The body of a drone is two formed shells, a hull and a deck, that meet edge to edge along a level seam. On the right flank near the stern, something must join them from inside.

- Datum: the seam, about 12 mm aft of the point where the trailing edge of the wing's root fairing meets the flank. The joint may run from there to a bulkhead 42 mm aft.
- Over that length the outer surface curves in from about 137 to 121 mm from the centreline.
- Both shells are 1.5 mm thick. Going up from the seam the deck leans inward by 17°; going down, the hull leans inward by 5°.
- The hull is in place first and the deck comes down from above.
- The seam must stay flush and closed. Frames carry the engine and wing loads.
- Heat to 45 °C, sun and rain.
- 60 a year.

Two 1.5 mm edges butted together have almost no glue area, so the joint needs a backing strip that fits both slopes and the curve of the flank. A flat strip would touch only in places. PA12 powder printing gives the exact inner surface without a tool.

The strip reaches 9 mm below the seam and 9 mm above it. It is bonded to the hull first, and its upper half then guides the deck into line as it comes down. It keeps 0.2 mm from both shells for the glue.

A thickness of 1.3 mm is close to the shells' own, which is enough for a joint that only holds the seam flush. The strip is 41.5 mm long, so it stops 0.5 mm short of the bulkhead.

The part in CadQuery (millimetres):

```python
"""Right stern strip.

Drawn in its place on the aircraft: x runs from the centreline toward the left wing, y aft and z up from the floor.
The brief's datum lies on the right flank (negative x) at y = 468, z = 408.
"""

import math
import cadquery as cq

BOND = 0.2  # glue line against a shell
SKIRT = 9  # how far a shell's form runs on past its parting
SEAM = 0.5  # gap between the strip and the bulkhead (the firewall)
POD_WALL = 1.5
STRIP_LAP = 9
STRIP_T = 1.3
CHORD_Z = 408  # the wing's chord plane, and the chine from the wing aft
CHINE_KNEE, CHINE_SLOPE, CHINE_R = -70, 8.7, 400
DECK_LEAN, HULL_LEAN = 17, 5
POD_ROWS = [  # y, half width, belly, top, fullness above and below the chine
    (-680, 8, 310, 320, 2, 2),
    (-678, 23, 302, 331, 2.1, 2.2),
    (-672, 44, 290, 347, 2.1, 2.3),
    (-658, 69, 276, 370, 2.2, 2.5),
    (-630, 98, 260, 399, 2.3, 2.8),
    (-585, 126, 247, 426, 2.4, 3.3),
    (-500, 152, 237, 449, 2.5, 4),
    (-400, 165, 233, 461, 2.6, 4.6),
    (-250, 173, 232, 463, 2.6, 5),
    (-100, 175, 232, 462, 2.6, 5),
    (60, 175, 232, 464, 2.8, 5),
    (220, 173, 233, 460, 2.8, 5),
    (370, 162, 233, 450, 2.7, 5),
    (460, 140, 245, 444, 2.6, 4.4),
    (545, 106, 268, 438, 2.5, 4),
    (622, 68, 290, 431, 2.4, 4),
]
ROOT_X = 250  # where the wings plug on
STUB_ROWS = [  # the wing's blend into the pod: x, leading edge, chord, height above and depth below the chord plane
    (70, -72, 540, 46, 26),
    (135, -62, 520, 49, 22),
    (172, -42, 484, 48, 16),
    (198, -6, 431, 46, 13),
    (224, 10, 407, 44, 11.5),
    (250, 15, 400, 43, 11),
    (268, 16, 398, 43, 11),
]
FIREWALL_Y = 510  # its front face


def closed(points):
    """A wire of a spline through the points, closed by a straight line."""
    curve = cq.Edge.makeSpline(points, parameters=list(range(len(points))))
    return cq.Wire.assembleEdges([curve, cq.Edge.makeLine(points[-1], points[0])])


def evened(rows, count):
    """Rows at even steps, on curves that pass through the given ones and never overshoot them."""
    steps = [math.hypot(b[0] - a[0], 2 * (b[1] - a[1])) for a, b in zip(rows, rows[1:])]
    rates = [[(v - u) / h for u, v in zip(a, b)] for a, b, h in zip(rows, rows[1:], steps)]
    slopes = [rates[0], *([2 * p * q / (p + q) if p * q > 0 else 0 for p, q in zip(a, b)] for a, b in zip(rates, rates[1:])), rates[-1]]
    out = []
    for i in range(count):
        s, k = i * sum(steps) / (count - 1), 0
        while k < len(steps) - 1 and s > steps[k]:
            s, k = s - steps[k], k + 1
        t, h = s / steps[k], steps[k]
        out.append([(1 + 2 * t) * (1 - t) ** 2 * a + t * (1 - t) ** 2 * h * p + t * t * (3 - 2 * t) * b + t * t * (t - 1) * h * q
                    for a, b, p, q in zip(rows[k], rows[k + 1], slopes[k], slopes[k + 1])])
    return out


def spaced(fine, count):
    """So many points at even steps along a finely drawn curve."""
    run = [0]
    for a, b in zip(fine, fine[1:]):
        run.append(run[-1] + (b - a).Length)
    out, i = [fine[0]], 0
    for k in range(1, count - 1):
        s = run[-1] * k / (count - 1)
        while run[i + 1] <= s:
            i += 1
        out.append(fine[i] + (fine[i + 1] - fine[i]) * ((s - run[i]) / (run[i + 1] - run[i])))
    return [*out, fine[-1]]


def sunk(grid, inset, toward, along):
    """A grid of surface points moved inward, square to the surface. Its end rows stay flat across the direction "along"."""
    def normal(i, j):
        row = grid[i]
        return (grid[min(i + 1, len(grid) - 1)][j] - grid[max(i - 1, 0)][j]).cross(row[min(j + 1, len(row) - 1)] - row[max(j - 1, 0)]).normalized()

    way = math.copysign(inset, normal(len(grid) // 2, len(grid[0]) // 2).dot(toward))
    out = [[p + normal(i, j) * way for j, p in enumerate(row)] for i, row in enumerate(grid)]
    for i in (0, -1):
        level = out[i][len(out[i]) // 2].dot(along)
        out[i] = [p + along * (level - p.dot(along)) for p in out[i]]
    return out


def chine_z(y):
    """The chine rises straight from the nose and rounds into the wing's chord plane."""
    slope = math.radians(CHINE_SLOPE)
    level_from = CHINE_KNEE + CHINE_R * math.tan(slope / 2)
    if y < level_from - CHINE_R * math.sin(slope):
        return CHORD_Z - (CHINE_KNEE - y) * math.tan(slope)
    return CHORD_Z - CHINE_R + math.sqrt(CHINE_R ** 2 - max(level_from - y, 0) ** 2)


def bulged(turn, full):
    """A point of the unit superellipse, so many degrees up from its widest line."""
    c, s = math.cos(math.radians(turn)), math.sin(math.radians(turn))
    k = (abs(c) ** full + abs(s) ** full) ** (-1 / full)
    return k * c, k * s


def pod_point(row, turn, side):
    """On the left flank of the deck (1) or hull (-1): turn is 0 at the chine and 90 on the centreline."""
    y, half, belly, top, full_above, full_below = row
    high, full, lean = (top - chine_z(y), full_above, DECK_LEAN) if side > 0 else (belly - chine_z(y), full_below, HULL_LEAN)
    out, rise = bulged(turn, full)
    return cq.Vector((half - math.tan(math.radians(lean)) * abs(high) * rise) * out, y, chine_z(y) + high * rise)


def pod_grid(side):
    grid, slope = [], math.tan(math.radians(DECK_LEAN if side > 0 else HULL_LEAN))
    for row in evened(POD_ROWS, 48):
        flank = [pod_point(row, k / 2, side) for k in range(181)]
        flank = spaced([flank[0] + cq.Vector(slope * SKIRT, 0, -side * SKIRT), *flank], 15)
        grid.append(flank + [cq.Vector(-p.x, p.y, p.z) for p in flank[-2::-1]])
    return grid


def pod_form(side, inset):
    """The deck's (1) or the hull's (-1) body without the wing stubs."""
    rows = sunk(pod_grid(side), inset, cq.Vector(0, 0, -side), cq.Vector(0, 1, 0))
    return cq.Workplane(obj=cq.Solid.makeLoft([closed(row) for row in rows]))


def lining(side, front, back, lap):
    """A layer inside the left flank of the deck (1) or the hull (-1), from the level chine to so far beyond it."""
    return (
        cq.Workplane("XY")
        .box(ROOT_X, back - front, lap, centered=False)
        .translate((0, front, CHORD_Z if side > 0 else CHORD_Z - lap))
        .intersect(pod_form(side, POD_WALL + BOND))
        .cut(pod_form(side, POD_WALL + BOND + STRIP_T))
    )


def chine_strip(front, back):
    """Bonded into the hull's left rim; the deck goes down over it."""
    return lining(1, front, back, STRIP_LAP).union(lining(-1, front, back, STRIP_LAP))


def make_left_stern_strip():
    return chine_strip(STUB_ROWS[0][1] + STUB_ROWS[0][2], FIREWALL_Y - SEAM)


left = make_left_stern_strip()

result = left.mirror("YZ")
```
